Dust enters a robot vacuum through a mouthpiece in its floor plate and rises into a removable dust box. Datum: floor level at the mouth's centre, x to the rear.

- Floor plate: from z = 7 to 8.6, with an opening 13.3 × 70.3 mm for the mouthpiece.
- Fixing: three bosses with top at z = 14, at x = 17, y = −32, 0 and 32, for 2.2 mm tapping screws. A rib at x = −8.8, 60 mm long, also ends at 14.
- Dust box: underside at 18.2, opening 10 × 67 mm. A foam ring 4.5 mm wide, 4 mm thick when free, seals to it at 2.7 mm.
- A soft scraper strip lies at x = 10: its head, 5 × 80 mm, rests on the plate up to z = 10.1 and must be held down.
- Air 2.4 L/s, at 3 m/s or more.
- Lower edge 2.5 to 4 mm above the floor.
- Quantity: 100,000 a year.

One ABS moulding does three jobs: mouth, seat for the foam and clamp for the scraper.

A plate 31 × 80 mm and 1.5 mm thick lies on the bosses and the rib. Its top at 15.5 leaves exactly 2.7 mm for the foam. The three screws are all behind the slot, and the rib carries the front edge against the foam's push.

The slot is 10 × 67 mm at the top, like the box's opening, and ends 3 mm above the floor. One degree of draft makes it about 9.6 × 66.6 mm there. Whatever gets in meets a widening passage and does not wedge in this part. Through about 6.2 cm², 2.4 L/s flows at 3.9 m/s.

A rib 76 mm long reaches down to z = 9.9, 0.2 mm into the scraper's soft head, and holds it along almost its full length. The corners under the plate are rounded by 0.7 mm.

CAD program (CadQuery, mm):

```python
"""Inlet."""

import cadquery as cq

DRAFT = 1  # degrees
WALL = 1.5  # of the small mouldings
SMALL_CLEAR_D = 2.5
CORNER_BLEND = 0.7  # inside, where two walls meet
BASE_Z, BASE_WALL = 7, 1.6  # underside
LOW_BOSS_Z = 14  # top of the bosses and the rib that carry the plate
INLET_X, INLET = -38, (10, 67, 4.9)  # clear opening
INLET_Z, INLET_PLATE, INLET_PLATE_X = 3, (31, 80, 5), -32.5
INLET_SCREWS = [(-21, y) for y in (-32, 0, 32)]
SCRAPER_X = -28

FLOOR_Z = BASE_Z + BASE_WALL


def rounded(size, grow=0):
    """Sketch of a rectangle (length, width, corner radius), offset outward by grow."""
    return cq.Sketch().rect(size[0] + 2 * grow, size[1] + 2 * grow).vertices().fillet(size[2] + grow)


def drafted(outline, root, tip, x=0):
    """Extrudes a sketch from the height root, where it has its full size, down to the height tip."""
    plane = cq.Plane(origin=(x, 0, root), xDir=(1, 0, 0), normal=(0, 0, -1))
    return cq.Workplane(plane).placeSketch(outline).extrude(root - tip, taper=DRAFT)


top, head = LOW_BOSS_Z + WALL, FLOOR_Z + WALL
plate = (
    cq.Workplane("XY", origin=(INLET_PLATE_X - INLET_X, 0, LOW_BOSS_Z))
    .placeSketch(rounded(INLET_PLATE))
    .extrude(WALL)
)
spout = drafted(rounded(INLET, grow=WALL), LOW_BOSS_Z, INLET_Z)
rib = drafted(
    rounded((1.3, INLET_PLATE[1] - 4, 0.4)), LOW_BOSS_Z, head - 0.2, SCRAPER_X - INLET_X
)  # clamps the scraper

# the feet of the spout and the rib, inside the outline of the plate
feet = cq.selectors.BoxSelector(
    (-8, -39, LOW_BOSS_Z - 0.1), (12, 39, LOW_BOSS_Z + 0.1), boundingbox=True
)
inlet = (
    plate.union(spout)
    .union(rib)
    .edges(feet)
    .fillet(CORNER_BLEND)
    .cut(drafted(rounded(INLET), top, INLET_Z))
    .copyWorkplane(cq.Workplane("XY", origin=(-INLET_X, 0, top)))
    .pushPoints(INLET_SCREWS)
    .hole(SMALL_CLEAR_D)
)

result = inlet
```
